It holds the bearings of a high-pressure water swivel and tilts 4 degrees on a cross axis, the datum for heights. In a 52 mm bore, from 11 mm up, lie three bearings, a 10 mm gap, a fourth (each 15 mm wide), a 2.4 mm spring washer, a 25.6 mm sleeve and the cap's 20 mm spigot. The cap has six M6 screws on 82 mm. Two 35 x 7 mm seals close the bottom. The foot stands on a pan 17 mm below, in a 50 mm hole, with four M8 screws on 72 mm. Bush faces 90.4 mm apart flank it, for 16 mm shoulder screws with M12 threads. A beam 40 mm ahead spans 23 to 83 mm; the housing moves 9 mm down and 24 up past it. Water thrusts the bearings down with 10.1 kN, and hoses twist the foot with 573 N m. 100 yearly.

All bearings share one bore, cut from the top in one chucking, so they line up. I turn the housing from 6061-T6, which also leads heat away, and anodise it.

Head and foot are 94 mm across for their screws, but a 47 mm radius would strike the beam. So the part between is waisted to 65 mm. Leaning 4 degrees, it reaches about 39 mm forward and clears the beam by 1. The foot has a front flat at 37 mm, to pass the beam when it rises. Flats at 45 mm to either side leave 0.2 mm to the bushes.

The thrust pulls the waist with 10.1 kN/1,195 mm² = 8 MPa, so its 6.5 mm wall is ample.

The shoulder screws stand in bored seats 10 mm deep, which take bending off the M12 threads. With the hoses' twist, the edges of these seats are the hardest-worked place, and I want them tested first. The M12 holes run through into the bore under the bearings, so the screws go in with threadlocker, which must also keep the water out.

The part in CadQuery (millimetres):

```python
"""Swivel housing, upright. The origin lies on the bore's axis, 127 mm under the tilt axis; y points ahead, to the beam."""

import math
import cadquery as cq

TILT_Z = 127
COARSE = {3: 0.5, 4: 0.7, 5: 0.8, 6: 1, 8: 1.25, 10: 1.5, 12: 1.75}
LEAD = 0.5  # lead-in chamfer


def ring(radius, count, start=0):
    return [polar(radius, start + k * 360 / count) for k in range(count)]


def polar(radius, angle):
    return radius * math.cos(math.radians(angle)), radius * math.sin(math.radians(angle))


def stepped(z, *steps, bore=False):
    """A turned contour (r, z) from z upward. A step is (diameter, end) or, for a cone, (diameter, end, diameter there). Each free corner gets the lead-in."""
    points, way = [], 1 if bore else -1
    for k, (d, end, *cone) in enumerate(steps):
        last = cone[0] if cone else d
        before = steps[k - 1][2 if len(steps[k - 1]) > 2 else 0] if k else None
        after = steps[k + 1][0] if k + 1 < len(steps) else None
        opens = [not cone and d > 0 and (other is None or (other - d) * way > 2 * LEAD) for other in (before, after)]
        points += [(d / 2 + way * LEAD, z), (d / 2, z + LEAD)] if opens[0] else [(d / 2, z)]
        points += [(last / 2, end - LEAD), (last / 2 + way * LEAD, end)] if opens[1] else [(last / 2, end)]
        z = end
    return [p for k, p in enumerate(points) if not k or p != points[k - 1]]


WALL_THREAD = 14
YOKE_IN = 46.2
YOKE_BUSH = (16, 18, 12, 24, 1)
SHROUD_TOP = 110
SHROUD_T = 4
SWIVEL_D = 94
SWIVEL_WAIST = 65
SWIVEL_PILOT = 50
SWIVEL_FOOT = 146
SWIVEL_HEAD = 238
SWIVEL_TOP = 256
SWIVEL_BEARING = (20, 52, 15)
BEARING_LOW = 138
SWIVEL_SEAL = (18, 35, 7)
SWIVEL_LOW = SHROUD_TOP - SHROUD_T
SWIVEL_OUTSIDE = stepped(SWIVEL_LOW, (SWIVEL_PILOT - 0.2, SHROUD_TOP), (SWIVEL_D, SWIVEL_FOOT), (SWIVEL_WAIST, SWIVEL_HEAD - 14), (SWIVEL_WAIST, SWIVEL_HEAD, SWIVEL_D), (SWIVEL_D, SWIVEL_TOP))
SWIVEL_INSIDE = stepped(SWIVEL_LOW, (SWIVEL_SEAL[1], SWIVEL_LOW + 2 * SWIVEL_SEAL[2]), (30, BEARING_LOW - 2), (40, BEARING_LOW), (SWIVEL_BEARING[1], SWIVEL_TOP), bore=True)
SWIVEL_FLAT, SWIVEL_FRONT, FOOT_SCREWS, TOP_SCREWS = YOKE_IN - YOKE_BUSH[4] - 0.2, 37, ring(36, 4, 45), ring(41, 6, 30)  # the front flat passes the beam
PIVOT_SEAT = 10
PIVOT_THREAD = 32


def tap_drill(d):
    return round(d - COARSE[d], 1)


def drill_depth(d, depth):
    return depth + 1.6 * COARSE[d]


def turned(contour):
    """A closed half section (r, z), revolved about z."""
    return cq.Workplane("XZ").polyline(contour).close().revolve(360, (0, 0), (0, 1))


def tapped(d, depth):
    """A blind thread, with the drilled hole below it."""
    core, deep = tap_drill(d), drill_depth(d, depth)
    return turned([(0, -deep - 0.3 * core), (core / 2, -deep), (core / 2, -depth), (d / 2, -depth), (d / 2, 0), (0, 0)]).val()


housing = turned(SWIVEL_OUTSIDE + SWIVEL_INSIDE[::-1])

for angle, distance in ((0, SWIVEL_FLAT), (90, SWIVEL_FRONT), (180, SWIVEL_FLAT)):
    housing = housing.cut(
        cq.Workplane("XY")
        .box(SWIVEL_D, SWIVEL_D, SWIVEL_FOOT - SHROUD_TOP, centered=(False, True, False))
        .translate((distance, 0, SHROUD_TOP))
        .rotate((0, 0, 0), (0, 0, 1), angle)
    )

for side in (-1, 1):
    pivot = cq.Plane((side * SWIVEL_FLAT, 0, TILT_Z), (0, 1, 0), (side, 0, 0))
    housing = (
        housing.copyWorkplane(cq.Workplane(pivot))
        .pushPoints([(0, 0)])
        .cboreHole(12, YOKE_BUSH[0], PIVOT_SEAT, PIVOT_THREAD)  # M12
    )

foot_thread = tapped(8, WALL_THREAD + 1)
top_thread = tapped(6, WALL_THREAD)
housing = (
    housing.copyWorkplane(cq.Workplane(cq.Plane((0, 0, SHROUD_TOP), (1, 0, 0), (0, 0, -1))))
    .pushPoints(FOOT_SCREWS)
    .cutEach(lambda loc: foot_thread.moved(loc), True)
    .copyWorkplane(cq.Workplane("XY", origin=(0, 0, SWIVEL_TOP)))
    .pushPoints(TOP_SCREWS)
    .cutEach(lambda loc: top_thread.moved(loc), True)
)

result = housing
```
